We need a lightproof cover for a small spectrometer body.

The body is an open box, 82 x 104 mm with 5 mm corners and a flat 3 mm rim; two inner light baffles rise to rim level and should meet the cover. Datum is the centre of the rim plane. M3 threads are at (±36.5, ±47.5). The tallest optic, a mirror that lies wholly left of x = -16.7, stops 2 mm below the rim; the others stop at least 4 mm below it.

On top sits a fibre switch, 28 x 14 mm and 12 g, with M3 threads 7 mm deep in its underside at (±11, -10). The light sensor's 3 mm cable comes out at (10, 40) through a rubber bush with a 5.3 mm neck.

Any stray light inside spoils the readings. Loads are only handling and screws. 3,000 a year.

The rim and both baffles lie in one plane, so a flat plate closes everything. It is laser-cut from 2 mm aluminium 5052 and anodised black, so its inner face returns little light.

The outline follows the body, 82 x 104 mm with 5 mm corners, so the whole rim is covered. Four 3.4 mm holes take the lid's screws.

The fibre switch is screwed on from below before the lid goes on. M3 x 8 screws pass 2 mm of plate and enter 6 mm of the 7 mm thread. Their 2.4 mm heads hang inside, 1.6 mm above the 4 mm line of the lower optics. They reach 0.4 mm below the top of the tallest mirror, but pass beside it: the nearer head, 5.6 mm across, ends at x = -13.8, which is 2.9 mm clear of the mirror.

The cable hole is 5 mm, so the bush's 5.3 mm neck is squeezed in and leaves no ring of light.

The part in build123d (millimetres):

```python
"""Bench lid."""

from math import radians, tan
from build123d import *

CUT = Mode.SUBTRACT
CLEAR_M3 = 3.4
BENCH_W = 82
BENCH_L = 104
LID_T = 2
BENCH_SCREWS = [(x, y) for x in (-36.5, 36.5) for y in (-47.5, 47.5)]
SWITCH_SCREWS = [(-11, -10), (11, -10)]
LID_HOLE = (10, 40)


def pad(w, h, z0, z1, at=(0, 0), r=0, draft=0, on=Location(), mode=Mode.ADD):
    """A rectangle with round corners, extruded from z0 to z1 and narrowing by the draft."""
    faces = []
    for z, less in ((z0, 0), (z1, abs(z1 - z0) * tan(radians(draft)))):
        with BuildSketch(Plane(on * Pos(*at, z))) as outline:
            RectangleRounded(w - 2 * less, h - 2 * less, r - less) if r else Rectangle(w - 2 * less, h - 2 * less)
        faces.append(outline.sketch.face())
    return loft(faces, ruled=True, mode=mode) if draft else extrude(faces[0], z1 - z0, mode=mode)


def pins(spots, d, z0, z1, draft=0, on=Location(), mode=Mode.ADD):
    """A round boss or hole at each spot, d across at z0."""
    length, base = abs(z1 - z0), (Align.CENTER, Align.CENTER, Align.MIN)
    with Locations(*[on * Pos(*spot, z0) * Rot(0 if z1 > z0 else 180, 0, 0) for spot in spots]):
        if draft:
            return Cone(d / 2, d / 2 - length * tan(radians(draft)), length, align=base, mode=mode)
        return Cylinder(d / 2, length, align=base, mode=mode)


def holes(spots, d, z0, z1, draft=0, on=Location()):
    return pins(spots, d, z0, z1, draft, on, CUT)


with BuildPart() as piece:
    pad(BENCH_W, BENCH_L, 0, LID_T, r=5)
    holes(BENCH_SCREWS + SWITCH_SCREWS, CLEAR_M3, 0, LID_T)
    holes([LID_HOLE], 5, 0, LID_T)

result = piece.part
```
